The lower front of a bench machine needs a panel that holds the mains switch and the pendant socket. It must come off from the front without disturbing the console above. Heights are from the bench, x from the centre plane, in mm.

- Console: a groove 2.1 wide and 3 deep, open downward at height 63.
- Floor plate: underside at 10, its front edge 3.5 behind the panel's face. M4 threads 14 behind that face, at x ±70 and ±200. A notch from x 108 to 152, open to the front, reaches 21 behind that face.
- Cheeks close both ends, 448 apart.
- Rocker switch: 28 × 22 opening at x 163, height 30; it snaps into sheet of 1.5.
- D-sub socket: 19 × 11 opening at x −163, height 27, with M3 posts 25 apart.
- An M4 earth stud stands 14 behind the face at x 118.

The bench is 10 below the floor plate. The front feet begin 73 behind the panel's face. Hands press the switch daily. We build 300 a year.

Steel sheet of 1.5 mm suits the rocker's snap arms and enters the 2.1 mm groove with 0.3 mm to spare on each side, or 0.23 mm under 0.07 mm of powder. The panel is laser-cut with all its openings, folded once and powder-coated. The earth stud is pressed into the bare sheet before coating, and its thread masked. The 3.1 mm holes for the posts are plugged too, since 0.07 mm of powder all round would leave 2.96 mm for an M3 thread.

Its top edge stands at 65.5 mm, 2.5 mm inside the groove, so the upper edge needs no screws. The bottom folds back under the floor plate as a flange 22 mm deep, with four clearance holes for M4. Take those screws out, lower the panel 3 mm, and it comes forward. The 8.5 mm under the flange leaves room for that, but not for a hex key, whose short arm is about 18 mm. So first pull the mains plug and draw the machine forward until the panel's face stands 50 mm beyond the bench's edge; the front feet are then still 23 mm behind that edge.

The inside radius of 1.5 mm ends 0.5 mm short of the floor plate's edge, so the flange lies flat. A length of 447.6 mm leaves 0.2 mm at each cheek, or 0.13 mm once coated. The earth stud has a 4 mm hole in the flange, clear of both openings.

The part in FreeCAD (millimetres):

```python
"""Front panel."""

import FreeCAD as App
import Part
from FreeCAD import Vector

CLEARANCE = {3: 3.4, 4: 4.5, 5: 5.5, 6: 6.6}  # ISO 273 medium
STUD_D = 4
BASE_W = 452
BASE_BOTTOM = 10
SHEET_T = 1.5
CONSOLE_UNDER = 63
CHEEK_T = 2
CONSOLE_W = BASE_W - 2 * CHEEK_T
PANEL_Y = 17
PANEL_TUCK = 2.5
PANEL_FLANGE = 22
BEND_R = 1.5
PANEL_SCREW_X, PANEL_SCREW_Y = (-200, -70, 70, 200), 31
ROCKER_AT, ROCKER_CUT = (163, 30), (28, 22)  # KCD4 rocker
DSUB_AT, DSUB_CUT, DSUB_PITCH = (-163, 27), (19, 11), 25  # D-sub 9
FRONT_EARTH_X = 118
REAR = Vector(0, 1, 0)
UP = Vector(0, 0, 1)


def evenly(count, pitch, middle=0):
    return [middle + (k - (count - 1) / 2) * pitch for k in range(count)]


def centred(size, at=(0, 0), r=0):
    """A cutter through the upright sheet, with its corners rounded to r."""
    corner = Vector(at[0] - size[0] / 2, 0, at[1] - size[1] / 2)
    cutter = Part.makeBox(size[0], SHEET_T, size[1], corner)
    if r:
        cutter = cutter.makeFillet(r, [e for e in cutter.Edges if e.BoundBox.YLength > SHEET_T / 2])
    return cutter


def drill(patterns):
    """Cutters for patterns of holes through the sheet."""
    return [Part.makeCylinder(d / 2, SHEET_T, p, into) for d, at, into in patterns.values() for p in at]


PANEL_TOP, PANEL_L = CONSOLE_UNDER + PANEL_TUCK, CONSOLE_W - 0.4
PANEL_SECTION = [(0, PANEL_TOP), (0, BASE_BOTTOM - SHEET_T), (PANEL_FLANGE, BASE_BOTTOM - SHEET_T),
                 (PANEL_FLANGE, BASE_BOTTOM), (SHEET_T, BASE_BOTTOM), (SHEET_T, PANEL_TOP)]
PANEL_BENDS = [(0, BASE_BOTTOM - SHEET_T, BEND_R + SHEET_T), (SHEET_T, BASE_BOTTOM, BEND_R)]
PANEL_CUTS = [centred(ROCKER_CUT, ROCKER_AT), centred(DSUB_CUT, DSUB_AT, 2)]
PANEL_HOLES = {"floor": (CLEARANCE[4], [Vector(x, PANEL_SCREW_Y - PANEL_Y, BASE_BOTTOM - SHEET_T) for x in PANEL_SCREW_X], UP),
               "earth": (STUD_D, [Vector(FRONT_EARTH_X, PANEL_SCREW_Y - PANEL_Y, BASE_BOTTOM - SHEET_T)], UP),
               "jack posts": (3.1, [Vector(x, 0, DSUB_AT[1]) for x in evenly(2, DSUB_PITCH, DSUB_AT[0])], REAR)}

points = [Vector(-PANEL_L / 2, y, z) for y, z in PANEL_SECTION]
panel = Part.Face(Part.makePolygon(points + points[:1])).extrude(Vector(PANEL_L, 0, 0))
for y, z, r in PANEL_BENDS:
    bend = [e for e in panel.Edges if e.CenterOfMass.distanceToPoint(Vector(0, y, z)) < 0.001]
    panel = panel.makeFillet(r, bend)
panel = panel.cut(PANEL_CUTS + drill(PANEL_HOLES))

result = panel
Part.show(result)
```
